This is the housing of a small 5 V laptop blower; 200,000 are needed a year. Heights are from its underside, positions in mm from its datum. A 57 mm rotor turns clockwise about (-0.5, 2), its blades between heights 2.5 and 13.2, and draws air from above and below. A flat lid closes the housing at height 14, held by 2 x 5 mm thread-forming screws at (-32.3, 24.7), (27.8, 38.2), (61, -37.3) and (-23.1, -29.3). Air leaves into fins at y = -50.5, from x = -19.7 to 65. On the axis the housing holds a 7.4 mm brass bearing tube, and round it a 24 mm circuit board with a 9.8 mm hole, which must sit at one angle only; the hole has a 1.8 mm round notch for this, at 135 degrees from +x. The motor's two pins stand out 0.5 mm under the board, 7.6 mm from the axis, at 0 and -90 degrees. Three 0.9 mm wires leave the board's underside. The laptop's screw needs a 3 mm hole at (-20.7, -36.8), its pin a 2.4 mm hole at (-19.3, -43.2), and some of its cables run round the outside.

So many functions in one piece call for a moulding. Glass-filled PBT stays stiff and true when warm. Floor and walls are 1.6 mm, with 1 degree of draft down from the rim.

The wall is a spiral. Its channel grows from 3 mm at the tongue to about 11 mm where the outlet begins, which makes room for the air the rotor adds along the way. The floor ends 0.9 mm below the blades. Three openings between radii 13 and 21 mm let air in from below, and three 6 mm struts carry the motor seat. One strut has a channel underneath for the wires, reached through a window under the board.

The brass tube is moulded in. A rib on the 9.4 mm seat sets the board's angle. The lid's screws cut into 1.6 mm pilot holes, 6.2 mm deep, and the posts are cored from below to avoid thick plastic. A lug takes the laptop's screw and pin. Five open hooks on the rim hold the fan's lead and the laptop's cables.

The part in CadQuery (millimetres):

```python
"""Scroll. Floor, wall and motor seat in one moulding; the outlet faces -y."""

from math import atan2, degrees, hypot, radians, tan
import cadquery as cq

TOP = 14  # the rim, where the lid lies
DRAFT = 1
FIN_T, FIN_PITCH, FIN_COUNT = 0.2, 1.3, 66
FIN_LENGTH = (FIN_COUNT - 1) * FIN_PITCH + FIN_T
LEFT, OUTLET_Y = -19.7, -50.5
RIGHT = LEFT + FIN_LENGTH
WALL = 1.6
MOTOR = (-0.5, 2)  # the axis of rotor and inlet
VOLUTE = [(RIGHT, OUTLET_Y), (24.5, 51.3, 35), (-15.5, 51.3, 28), (-39.3, 13, 42)]  # the mouth butts on the fins
SPIRAL = [VOLUTE[0], (*VOLUTE[1][:2], 37), (-43.7, 26.3, 36.5)]  # the air channel widens steadily from 3 mm at the tongue to the outlet
TONGUE = [(-28.2, -21, 33), (-9.5, -30.5, 1), (LEFT, OUTLET_Y)]
COVER_SCREWS = [(-32.3, 24.7), (27.8, 38.2), (61, -37.3), (-23.1, -29.3)]
POST_D = 4.6
PILOT_D = 1.6
PILOT_DEPTH = 6.2
LUG = [(-29, -13), (-24.2, -33), (-23.6, -39, 3), (-21.8, -41.5), (-21.6, -45.5, 3), (-18.4, -49.6), (-5, -29)]  # runs into the wall all along
LUG_HOLES = [(-20.7, -36.8, 3), (-19.3, -43.2, 2.4)]  # chassis screw and locating pin
EAR_AT, EAR_R = (35.6, 22.2), 3.5
HOOKS = [(-34.5, 1.3, 185, 10, 3.2), (-16.4, 45.8, 126, 5.3, 2.8), (-2.3, 51.2, 94, 4.6, 3), (42.3, 6.7, 22, 9.5, 4), (52.3, -18.5, 22, 11.5, 4.6)]  # x, y, facing, length, reach
HOOK_LIP, HOOK_DEPTH = 1.2, 4.4
VENT_R, STRUT_W, LEAD_ANGLE = (13, 21), 6, 187  # air openings in the floor
CHANNEL, CHANNEL_ROOF, WINDOW, WINDOW_R = (3.2, 1), 1.9, (5.6, 6), 9.2  # the lead's way under the floor
SEAT_D, SEAT_TOP, RIB_D, RIB_ANGLE, POCKET_D = 9.4, 2.8, 1.4, 135, 2.6  # the rib keys the board; the pockets clear its pins
HUB_D = 24.4
TUBE_D = 7.4
KEY_D, KEY_Z = 6.6, (1, 2)
STATOR_Z = 5
PIN_R = 7.6
PINS = [(PIN_R, 0), (0, -PIN_R)]  # the motor's pins under the board, from the motor's axis

slope = tan(radians(DRAFT))


def polygon(points):
    return cq.Face.makeFromWires(cq.Wire.makePolygon([cq.Vector(*p) for p in points], close=True))


def rounded(corners):
    """A face through corners (x, y) or (x, y, radius)."""
    face = polygon([c[:2] for c in corners])
    for x, y, *radius in corners:
        if radius:
            corner = min(face.Vertices(), key=lambda v: hypot(v.X - x, v.Y - y))
            face = face.fillet2D(radius[0], [corner])
    return face


def offset(face, amount, kind="arc"):
    return cq.Face.makeFromWires(face.outerWire().offset2D(amount, kind)[0])


def tub(plan, floor, radius):
    """A plan that runs down from the rim with draft, rounded at its floor but for the outlet."""
    rim = plan.outerWire()
    foot = rim.offset2D(-(TOP - floor) * slope, "intersection")[0]
    solid = cq.Solid.makeLoft([rim.translate(cq.Vector(0, 0, TOP)), foot.translate(cq.Vector(0, 0, floor))])
    return (
        cq.Workplane(obj=solid)
        .edges("<Z")
        .filter(lambda edge: edge.Center().y > OUTLET_Y + 1)
        .fillet(radius)
    )


def nose_plan():
    """The sector between the two far screws, where the housing runs on beyond the spiral."""
    left, right = [cq.Vector(*at) for at in COVER_SCREWS[:2]]
    sector = polygon([p.toTuple() for p in (cq.Vector(0, 0, 0), right * 2, (left + right) * 2, left * 2)])
    return rounded(VOLUTE + TONGUE).intersect(sector).Faces()[0]


def scroll_room():
    """The air space inside the spiral, run on past the outlet, and the pockets that core out the nose and clear the motor's pins."""
    air = offset(
        rounded(SPIRAL + TONGUE + [(LEFT, OUTLET_Y - 8), (RIGHT, OUTLET_Y - 8)]), -WALL, "intersection"
    )
    pocket = offset(nose_plan(), -WALL, "intersection").cut(rounded(SPIRAL + TONGUE)).Faces()[0]
    pocket = offset(offset(pocket, -WALL / 2), WALL / 2)  # in and out again, which rounds its tips
    posts = (
        cq.Workplane(origin=(0, 0, WALL))
        .pushPoints(COVER_SCREWS[:3])
        .circle(POST_D / 2 + (TOP - WALL) * slope)
        .extrude(TOP - WALL, taper=DRAFT)
    )
    pin_pockets = (
        cq.Workplane(origin=(*MOTOR, WALL)).pushPoints(PINS).circle(POCKET_D / 2).extrude(-WALL / 2)
    )
    return tub(air, WALL, WALL / 2).union(tub(pocket, WALL, WALL / 4)).cut(posts).union(pin_pockets)


def make_bearing_tube():
    """The outside of the brass tube up to height 5, to be cut from the housing; the plastic fills its groove, and a knurl that isn't drawn."""
    groove = (
        cq.Workplane(origin=(0, 0, KEY_Z[0]))
        .circle((TUBE_D + 1) / 2)
        .circle(KEY_D / 2)
        .extrude(KEY_Z[1] - KEY_Z[0])
    )
    return cq.Workplane().circle(TUBE_D / 2).extrude(STATOR_Z).cut(groove)


body = tub(rounded(SPIRAL + TONGUE), 0, WALL).union(tub(nose_plan(), 0, WALL))
posts = (
    cq.Workplane(origin=(0, 0, TOP))
    .pushPoints(COVER_SCREWS)
    .circle(POST_D / 2)
    .extrude(-TOP, taper=DRAFT)
)
x, y = COVER_SCREWS[3]
tie = (
    cq.Workplane(origin=(0.92 * x, 0.92 * y, TOP))
    .slot2D(2 * 0.08 * hypot(x, y) + WALL, WALL, degrees(atan2(y, x)))  # ties the free post to the wall
    .extrude(-TOP, taper=DRAFT)
)
body = body.union(posts).union(tie)

# mounting lug and rest ear
lug = cq.Workplane(obj=rounded(LUG)).wires().toPending()
for x, y, d in LUG_HOLES:
    lug = lug.moveTo(x, y).circle(d / 2)
lug = lug.extrude(WALL)
ear = cq.Workplane().moveTo(*EAR_AT).circle(EAR_R).extrude(WALL)
body = body.union(lug.translate((0, 0, TOP - WALL))).union(ear.translate((0, 0, TOP - WALL)))

# hooks: the first holds the lead, the others the laptop's own cables
for x, y, facing, length, reach in HOOKS:
    hook = (
        cq.Workplane(origin=(x, y, TOP))
        .transformed(rotate=(0, 0, facing))
        .moveTo((reach - 1) / 2, 0)
        .rect(reach + 1, length)
        .extrude(-HOOK_LIP, taper=DRAFT)
        .moveTo(reach - HOOK_LIP / 2, 0)
        .rect(HOOK_LIP, length)
        .extrude(-HOOK_DEPTH, taper=DRAFT)
    )
    body = body.union(hook)

body = body.cut(scroll_room())

# pilot holes, and cores under them
cores = cq.Workplane().pushPoints(COVER_SCREWS).circle(PILOT_D / 2).extrude(TOP - PILOT_DEPTH - WALL)
pilots = (
    cq.Workplane(origin=(0, 0, TOP)).pushPoints(COVER_SCREWS).circle(PILOT_D / 2).extrude(-PILOT_DEPTH)
)
body = body.cut(cores).cut(pilots)

# motor seat on three struts
lead = cq.Plane(origin=(*MOTOR, 0)).rotated((0, 0, LEAD_ANGLE))  # x runs along the lead
struts = (
    cq.Workplane(lead)
    .polarArray(VENT_R[0], 0, 360, 3)
    .box(2 * VENT_R[0], STRUT_W, WALL, centered=(True, True, False))
)
vents = (
    cq.Workplane(lead)
    .circle(VENT_R[1])
    .circle(VENT_R[0])
    .extrude(WALL)
    .cut(struts)
    .edges("|Z")
    .fillet(1.5)
)
window = cq.Workplane(lead).moveTo(WINDOW_R, 0).rect(*WINDOW).extrude(WALL).edges("|Z").fillet(1)
body = body.cut(vents).cut(window)

seat = cq.Workplane(origin=(*MOTOR, 0)).circle(SEAT_D / 2).extrude(SEAT_TOP, taper=DRAFT)
rib = (
    cq.Workplane(origin=(*MOTOR, 0))
    .polarArray(SEAT_D / 2, RIB_ANGLE, 360, 1)
    .circle(RIB_D / 2)
    .extrude(SEAT_TOP)
)
roof = (
    cq.Workplane(lead)
    .moveTo(HUB_D / 2, 0)
    .box(20, STRUT_W - 1, CHANNEL_ROOF, centered=(False, True, False))
)
channel = cq.Workplane(lead).moveTo(WINDOW_R, 0).box(30, *CHANNEL, centered=(False, True, False))
body = (
    body.union(seat)
    .union(rib)
    .union(roof)
    .cut(channel)
    .cut(make_bearing_tube().translate((*MOTOR, 0)))
)

result = body
```
